Datum: mop axis, on the top face of the gear plate below; mm, z up.
- Upper half of a gearbox that turns a mop pad. The robot has two; one of them swings about a post at (49, 0).
- Plate's posts: ⌀5.4 at the foot, ⌀5.15 at their tops at z 11.8, at (-18, 15), (4.5, -23), (45, -17).
- Gears, tip radius: 20 at (0, 0), 14.5 at (24.2, 0), 10.5 at (18.5, -16.2), all below z 11.2. The last two turn on ⌀2 pins that end at z 12.45.
- Motor above: ⌀24.4 at (31, -12), 6.4 boss, two M3 holes 17 apart.
- Turning sleeve on the mop axis: radius 9.8, up to z 32; above it a 4 x 9 x 4 bearing, z 32.5 to 36.5.
- Robot's roof at z 48.5. The pad pushes up with 4.5 N.
- A return spring hooks on at (14, -23), z 19, with 3.4 N.
- Splashes; 0.6 N m at stall.
- 200,000 a year.

This shell sets the gears' centres, the motor and the upper bearing, so stiffness decides: PA6 with 30 % glass, injection moulded in one piece.

The case wraps the gears with a 1.6 mm wall and is 13.5 mm high. Its ceiling lands on the plate's three posts, and the corner blend is cut away to clear them. Blind bosses fit over the ends of the gear pins, which so set the shell's place, and shut them in. The motor stands on top, screwed from inside.

Over the sleeve rises a tower with about 1 mm of room round it. Its top holds the bearing in an 8.94 mm seat, a light press.

The pad's push would tilt the swinging gearbox on its post, with 4.5 N × 49 mm = 220 N mm. So the tower ends in a rounded stud, 0.15 mm under the roof, in line with the mop. It slides there and takes the push directly. A 4 mm peg, 13 mm high, carries the spring. The fixed gearbox has no use for the peg, but one mould then serves both.

The part in CadQuery (millimetres):

```python
"""Mop shell. The stud on its tower slides under the roof, which takes the pad's push off the pivot."""

import math
import cadquery as cq

DEEP_DRAFT = 0.6
THIN_BLEND = 0.8
SCREW_HOLE = 3
PRESS, LEAD_IN = 0.06, 0.3  # interference of steel in a moulded seat, and the chamfer at its mouth
ROOF = 79.5
FINE, COARSE, PINION_TEETH, PINION_SHIFT = 0.5, 0.8, 12, 0.3
FIRST_TEETH = 40
SECOND_TEETH = 56
MOP_TEETH = 48
CASE_DEPTH = 11.8
CASE_HEIGHT = 13.5
CASE_WALL = 1.6
TIP_ROOM = 0.6
LOW = (0.4, 4.8)
GEAR_PIN = 2
GEAR_PIN_Z = (-1.55, 12.55)
HUB_ENDS = (0.5, 10.3)
MOTOR_370 = {"d": 24.4, "screw": 3, "screw_pitch": 17, "boss": 6.4}
MOP_BOX_Z = 31
SWING_PEG = (14, -23)


def polar(r, angle, about=(0, 0)):
    return about[0] + r * math.cos(math.radians(angle)), about[1] + r * math.sin(math.radians(angle))


def bearing_of(a, b):
    return math.degrees(math.atan2(b[1] - a[1], b[0] - a[0]))


def meet(a, ra, b, rb, side):
    """The point that lies ra from a and rb from b."""
    d = math.dist(a, b)
    return polar(ra, bearing_of(a, b) + side * math.degrees(math.acos((ra**2 + d**2 - rb**2) / (2 * ra * d))), a)


def outline(points):
    """A polygon; a third number rounds that corner."""
    corners = [p[:2] for p in points]
    sketch = cq.Sketch().polygon(corners + corners[:1])
    for x, y, r in (p for p in points if len(p) == 3):
        sketch = sketch.reset().vertices(cq.selectors.NearestToPointSelector((x, y, 0))).fillet(r)
    return sketch.reset()


def belt(circles, grow=0):
    """The outline of a belt round circles (centre, radius)."""
    circles = [(c, r + grow) for c, r in circles]
    touching = []
    for a in range(720):
        x, y = polar(1, a / 2)
        touching.append(max(circles, key=lambda k: k[1] + k[0][0] * x + k[0][1] * y))
    hull = [k for k, before in zip(touching, touching[-1:] + touching) if k != before]
    ways = [bearing_of(a, b) - math.degrees(math.acos((ra - rb) / math.dist(a, b))) for (a, ra), (b, rb) in zip(hull, hull[1:] + hull[:1])]
    wire = cq.Workplane("XY")
    for k, (centre, r) in enumerate(hull):
        start = polar(r, ways[k - 1], centre)
        wire = wire.lineTo(*start) if k else wire.moveTo(*start)
        middle = ways[k - 1] + (ways[k] - ways[k - 1]) % 360 / 2
        wire = wire.threePointArc(polar(r, middle, centre), polar(r, ways[k], centre))
    return wire.close()


def turned(profile):
    """A solid of revolution about the upright axis; the profile is (radius, height[, corner radius])."""
    return cq.Workplane("XZ").placeSketch(outline(profile)).revolve(360, (0, 0, 0), (0, 1, 0))


def rods(d, spots, start, end):
    return cq.Workplane("XY", origin=(0, 0, start)).pushPoints(spots).circle(d / 2).extrude(end - start)


def centres(module, teeth):
    return module * ((teeth + PINION_TEETH) / 2 + PINION_SHIFT)


def tip_r(module, teeth):
    return module * (teeth / 2 + 1)


# Output at the origin, two compound gears and the motor's pinion, in the plane of their plate
second, motor = (centres(COARSE, MOP_TEETH), 0), (31, -12)
first = meet(second, centres(FINE, SECOND_TEETH), motor, centres(FINE, FIRST_TEETH), -1)
screws = [(-18, 15), (4.5, -23), (45, -17)]
gear_pins = [second, first]
motor_screws = [polar(MOTOR_370["screw_pitch"] / 2, bearing_of(motor, first) + turn, motor) for turn in (90, -90)]

# The circles that the outside of a gear case wraps
gears = [((0, 0), COARSE, MOP_TEETH), (second, FINE, SECOND_TEETH), (first, FINE, FIRST_TEETH)]
case_circles = [(at, tip_r(module, teeth) + TIP_ROOM + CASE_WALL) for at, module, teeth in gears]
case_circles.append((motor, MOTOR_370["d"] / 2 + CASE_WALL))
case_circles += [(spot, 4.6) for spot in screws]

SLEEVE_Z = (LOW[1], 30.5)

# A shell that carries its motor and is screwed to its plate's posts
shell = belt(case_circles).extrude(CASE_HEIGHT, taper=DEEP_DRAFT).faces(">Z").edges().fillet(CASE_WALL - 0.2)
room = belt(case_circles, -CASE_WALL).extrude(CASE_DEPTH, taper=DEEP_DRAFT).faces(">Z").edges().fillet(THIN_BLEND)
shell = shell.cut(room)
shell = shell.cut(rods(5.3, screws, CASE_DEPTH - THIN_BLEND, CASE_DEPTH))  # cuts the corner blend away, so that the plate's posts reach the ceiling

# With the plate's blind seats they shut the gear pins in
mouth, floor = HUB_ENDS[1] + 0.3, GEAR_PIN_Z[1]
shell = shell.union(rods(3.9, gear_pins, mouth, CASE_DEPTH + 0.5))
pin_seat = turned([(0, mouth), (GEAR_PIN / 2 + LEAD_IN, mouth), (GEAR_PIN / 2, mouth + LEAD_IN), (GEAR_PIN / 2, floor), (0, floor)])
for x, y in gear_pins:
    shell = shell.cut(pin_seat.translate((x, y, 0)))

shell = shell.cut(rods(SCREW_HOLE, screws, CASE_DEPTH, CASE_HEIGHT))
shell = shell.cut(rods(MOTOR_370["boss"] + 0.1, [motor], CASE_DEPTH, CASE_HEIGHT))
shell = shell.cut(rods(MOTOR_370["screw"] + 0.3, motor_screws, CASE_DEPTH, CASE_HEIGHT))

# Tower and stud
seat, skid = SLEEVE_Z[1] + 2, ROOF - MOP_BOX_Z - 0.15
shell = shell.union(turned([(0, CASE_DEPTH), (12.5, CASE_DEPTH), (12.1, seat + 2.2, 2), (6.3, seat + 2.2, THIN_BLEND), (6.2, seat + 6), (2, seat + 6, THIN_BLEND), (1.8, skid, 0.8), (0, skid)]))
tower_foot = cq.Vector(0, 0, CASE_HEIGHT)
shell = shell.edges().filter(lambda e: (e.Center() - tower_foot).Length < 0.1).fillet(THIN_BLEND)

peg = cq.Workplane("XY", origin=(*SWING_PEG, CASE_HEIGHT)).circle(2).extrude(13, taper=DEEP_DRAFT)
shell = shell.union(peg)

shell = shell.cut(turned([(0, CASE_DEPTH), (10.8, CASE_DEPTH), (10.4, seat + 0.3, THIN_BLEND), (4.5 - PRESS / 2, seat + 0.3), (4.5 - PRESS / 2, seat + 4), (3.3, seat + 4), (3.3, seat + 4.4), (0, seat + 4.4)]))

result = shell
```
